- A wireless antenna sits inside a steel cover and needs a way out for its signal. This part closes the opening and carries the antenna.
- Datum: the middle of the opening, on the cover's outer face.
- Opening: 44 mm wide, 106 mm high, corners R4, in flat 1.52 mm sheet.
- Antenna: self-adhesive, 32 x 90 mm, 6 g, with its lead at the back. It should stay at least 5 mm from steel.
- The antenna should not be visible.
- The cover may be drilled and fitted with M3 nuts round the opening. A bumper stands 12 mm in front of the cover; stay well behind it.
- Dust, the odd wet cloth.
- Two per robot, 600 a year. Repairs are done in-house, so it must come off from outside.

Steel blocks radio, so this has to be plastic. It is flat and carries only a 6 g antenna, so a mould isn't worth its price. I laser-cut it from 2 mm black acrylic sheet, which lets the signal through, hides the antenna and leaves the laser with a clean edge that needs no more work.

The window is 60 x 132 mm and lies on the outside of the cover. It laps the opening by 8 mm at the sides and 13 at the ends, enough to keep dust out. The antenna sticks to its back, inside the opening, with 6 mm to the steel at the sides and 8 at the ends.

Four 3.4 mm holes, 6 mm in from the edges, take M3 screws. They sit beyond the opening's ends, where the cover has room for the nuts. The corners have a radius of 5 mm. With its screw heads the window stands under 4 mm proud, well behind the bumper.

CAD program (build123d, mm):

```python
"""Radio window."""

from build123d import *

SIDES = (1, -1)  # both ways from the middle, across and up
CLEAR = {3: 3.4, 4: 4.5, 5: 5.5, 6: 6.6, 8: 9, 10: 11}  # clearance holes
RADIO_W = 60
RADIO_H = 132
RADIO_T = 2
RADIO_INSET = 6


def circles(points, d):
    with Locations(*points):
        Circle(d / 2, mode=Mode.SUBTRACT)


RADIO_HOLES = [(x * (RADIO_W / 2 - RADIO_INSET), y * (RADIO_H / 2 - RADIO_INSET)) for x in SIDES for y in SIDES]

with BuildPart() as part:
    with BuildSketch():
        RectangleRounded(RADIO_W, RADIO_H, 5)
        circles(RADIO_HOLES, CLEAR[3])
    extrude(amount=RADIO_T)

result = part.part
```
